Before a wafer goes into vacuum, a motor turns it past an edge sensor to find its notch. What's missing is the small table between motor shaft and wafer.

The wafer is 200 mm across and 0.725 mm thick, weighs 53 g, and is held only by its weight at 360° a second. The upright shaft is 8 mm in diameter. Over its last 15 mm it has a flat, 3.5 mm from the axis.

Measured from the shaft's end, the wafer's underside has to lie 35 mm higher, in the middle of the sensor's fork. The motor's shelf is 17 mm lower.

The robot's blade sets the wafer down and draws back underneath it. The blade has a slot 44 mm wide, open toward its tips and closed 25 mm from the wafer's centre.

No metal may touch the wafer, and as little of its back as possible should be touched. The air is filtered. Make 20 a year.

The blade's slot sets the head's size. At 40 mm across, the head leaves 2 mm on either side and 5 mm at the slot's closed end.

The chuck is turned in one piece from PEEK, which keeps metal off the wafer and can still be reamed and tapped. The wafer lies on a rim from 34 to 40 mm in diameter. Everything inside the rim is 1 mm lower, so only a ring 3 mm wide touches the wafer's back.

Below the head the chuck narrows to a 20 mm neck. Its 8 mm bore is reamed 15 mm deep and ends in a floor. The shaft's end stops there, which sets the wafer's height without measuring. The foot then clears the shelf by 2 mm.

An M4 set screw bears on the shaft's flat, so the chuck can't slip round. The neck's wall, 6 mm of plastic, holds 5.5 mm of its thread, and the screw stays below the surface.

The model, in FreeCAD:

```python
"""Aligner chuck."""

import FreeCAD as App
import Part
from FreeCAD import Vector


def turned(*profile):
    """Revolves a profile of (diameter, z) about z."""
    points = [Vector(d / 2, 0, z) for d, z in profile]
    face = Part.Face(Part.makePolygon(points + points[:1]))
    return face.revolve(Vector(0, 0, 0), Vector(0, 0, 1), 360)


CHUCK_SCREW_Z = 18


def make_aligner_chuck():
    """The wafer lies on its rim; a set screw holds it on the shaft's flat. z points up, from 25 mm below the shaft's end."""
    chuck = turned((8, 10), (20, 10), (20, 52), (40, 56), (40, 60), (34, 60), (34, 59), (0, 59), (0, 25), (8, 25))
    screw_hole = Part.makeCylinder(4 / 2, 12, Vector(0, 0, CHUCK_SCREW_Z), Vector(1, 0, 0))
    return chuck.cut(screw_hole)


result = make_aligner_chuck()
Part.show(result)
```
